The last pinion of a servo's gear train takes its torque from a wheel on the same axis and drives the output wheel. Heights in mm above the lower shim.

- Pin: Ø4, hardened. Shims 11.4 apart; keep 0.4 end float.
- Output wheel: 42 teeth, module 1, 20°, shift −0.4, at 26.5 centres, height 0 to 6.5. Ratio 42:11.
- Driving wheel: a separate piece, Ø39.4, from 7 to 11. Its hole has the form of an 11-tooth, module 1 pinion with shift +0.4 and teeth 0.03 thicker than nominal, cut off at Ø11.4 and opened to Ø9.5. It must sit flat and is pushed on from above.
- Peak torque 5.2 N·m for seconds, with 843 N at the output teeth; a third of that lasting. Up to 80 rpm.
- Greased. One per servo, 10,000 servos a year.

With 843 N on 6.5 mm of face, the teeth see an estimated 440 MPa at the roots and 1,680 MPa on the flanks. Only a hard case over a tough core suits that, so the pinion is 16MnCr5, case-hardened, with its bore ground to 4.04 mm.

The blank is turned with a step and hobbed right through its 11 mm. The lower 7 mm keep full teeth, 13.8 mm over the tips. On the upper 4 mm the same teeth end at 11.32 mm and form a spline for the wheel. One hobbing pass makes both, and the hob runs out freely.

The full teeth's end is the wheel's shoulder. An undercut 0.15 mm deep lets the wheel sit flat on it.

The spline has 0.08 mm of play, because both pieces move in hardening. Retaining compound must fill it. The spline's flanks carry about 27 MPa at the peak.

The model, in CadQuery:

```python
"""Third pinion."""

import math
import cadquery as cq


def polar(origin, distance, angle):
    return (origin[0] + distance * math.cos(math.radians(angle)), origin[1] + distance * math.sin(math.radians(angle)))


def bearing_of(a, b):
    return math.degrees(math.atan2(b[1] - a[1], b[0] - a[0]))


LOWER_H, UPPER_H = 8, 8.4
WALL = 2
SEAM_Z = 45.3  # the gearbox's seam; this height cancels out of the pinion's lengths
LEAD_IN = 0.3
BOTTOM_Z, TOP_Z = SEAM_Z - LOWER_H, SEAM_Z + UPPER_H
FLOOR_Z, CEILING_Z = BOTTOM_Z + WALL, TOP_Z - WALL
STAGES = [(0.5, 12, 52), (0.6, 13, 52), (0.8, 11, 48), (1.0, 11, 42)]
PRESSURE_ANGLE, SHIFT = 20, 0.4  # pinions are shifted out and wheels in by as much
BACKLASH = 0.05  # off each tooth
ROOT_FILLET = 0.38  # modules
PIN_D = {1: 3, 2: 3, 3: 4}  # ISO 8734 dowels
GEAR_PLAY = 0.04
SHIM_T, END_FLOAT = 0.5, 0.4  # the float outlasts the tolerances of two cast faces and of the pinion's length
STACK_H = CEILING_Z - FLOOR_Z - 2 * SHIM_T - END_FLOAT
WHEEL_W = {1: 2.5, 2: 2.5, 3: 4, 4: 6.5}
PINION_L = {1: 3.8, 2: STACK_H - WHEEL_W[2], 3: STACK_H - WHEEL_W[3]}
SPLINE_D = 11.4
RELIEF_DEPTH, RELIEF_L = 0.15, 0.8  # undercut at the spline's shoulder, so that the wheel sits flat
SPLINE_PLAY = 0.08  # over the tips and across each tooth: it leaves room for both pieces to move in hardening


def sunk_hole(z, way, d, depth, mouth):
    """The room of a hole that enters the face at z along way (1 up, -1 down), with a 90 degree mouth."""
    profile = [(r, z + way * h) for r, h in ((0, 0), (mouth / 2, 0), (d / 2, (mouth - d) / 2), (d / 2, depth), (0, depth))]
    return cq.Workplane("XZ").polyline(profile).close().revolve(360, (0, 0), (0, 1))


def tip_d(module, count, shift):
    return module * (count + 2 + 2 * shift)


def teeth(module, count, shift, thinned=BACKLASH):
    """Involute teeth whose flanks blend into the root circle by fillets; the first points along +x."""
    alpha, origin, step = math.radians(PRESSURE_ANGLE), (0, 0), 360 / count
    pitch_r, tip_r, fillet_r = module * count / 2, tip_d(module, count, shift) / 2, ROOT_FILLET * module
    base_r, root_r = pitch_r * math.cos(alpha), tip_r - 2.25 * module
    at_base = math.degrees((module * (math.pi / 2 + 2 * shift * math.tan(alpha)) - thinned) / (2 * pitch_r) + math.tan(alpha) - alpha)

    def flank(roll):
        """The point of the involute that is unwound by this length from the base circle."""
        normal = at_base - math.degrees(roll / base_r)
        return polar(polar(origin, base_r, normal), roll, normal + 90)

    first_roll, last_roll = math.sqrt(max((root_r + fillet_r) ** 2 - base_r**2, 0)) - fillet_r, math.sqrt(tip_r**2 - base_r**2)
    points = [flank(max(first_roll, 0) + (last_roll - max(first_roll, 0)) * k / 7) for k in range(8)]
    if first_roll > 0:
        foot, centre = points[0], polar(points[0], fillet_r, at_base - math.degrees(first_roll / base_r) + 90)
    else:  # the flank runs on radially below the base circle
        foot = polar(origin, math.sqrt(root_r * (root_r + 2 * fillet_r)), at_base)
        centre = polar(foot, fillet_r, at_base + 90)
    toe = polar(origin, root_r, bearing_of(origin, centre))
    chord_middle = ((toe[0] + foot[0]) / 2, (toe[1] + foot[1]) / 2)
    bend = polar(centre, fillet_r, bearing_of(centre, chord_middle))

    def place(point, k, side):
        """The point on the left (1) or right (-1) side of tooth k."""
        return polar(origin, math.hypot(*point), k * step + side * bearing_of(origin, point))

    outline = cq.Workplane("XY").moveTo(*place(toe, 0, -1))
    for k in range(count):
        right, left = [place(p, k, -1) for p in points], [place(p, k, 1) for p in reversed(points)]
        outline = outline.threePointArc(place(bend, k, -1), place(foot, k, -1))
        if first_roll <= 0:
            outline = outline.lineTo(*right[0])
        outline = outline.spline(right[1:], includeCurrent=True).lineTo(*left[0]).spline(left[1:], includeCurrent=True)
        if first_roll <= 0:
            outline = outline.lineTo(*place(foot, k, 1))
        outline = outline.threePointArc(place(bend, k, 1), place(toe, k, 1))
        outline = outline.threePointArc(polar(origin, root_r, (k + 0.5) * step), place(toe, k + 1, -1))
    return outline.close()


def pinion_teeth(stage):
    module, count, _ = STAGES[stage - 1]
    return teeth(module, count, SHIFT)


def turned_blank(profile):
    """A solid of the (radius, z) profile, which runs upward."""
    points = [(0, profile[0][1]), *profile, (0, profile[-1][1])]
    return cq.Workplane("XZ").polyline(points).close().revolve(360, (0, 0), (0, 1))


tip, spline = tip_d(*STAGES[3][:2], SHIFT) / 2, (SPLINE_D - SPLINE_PLAY) / 2
bore = PIN_D[3] + GEAR_PLAY
blank = turned_blank([(tip + 1, 0), (tip + 1, PINION_L[3]), (spline - RELIEF_DEPTH, PINION_L[3]), (spline - RELIEF_DEPTH, PINION_L[3] + RELIEF_L / 2),
                      (spline, PINION_L[3] + RELIEF_L), (spline, STACK_H - LEAD_IN), (spline - LEAD_IN, STACK_H)])

result = (
    pinion_teeth(4)
    .extrude(STACK_H)
    .intersect(blank)
    .cut(sunk_hole(STACK_H, -1, bore, STACK_H, bore + 2 * LEAD_IN))
)
```
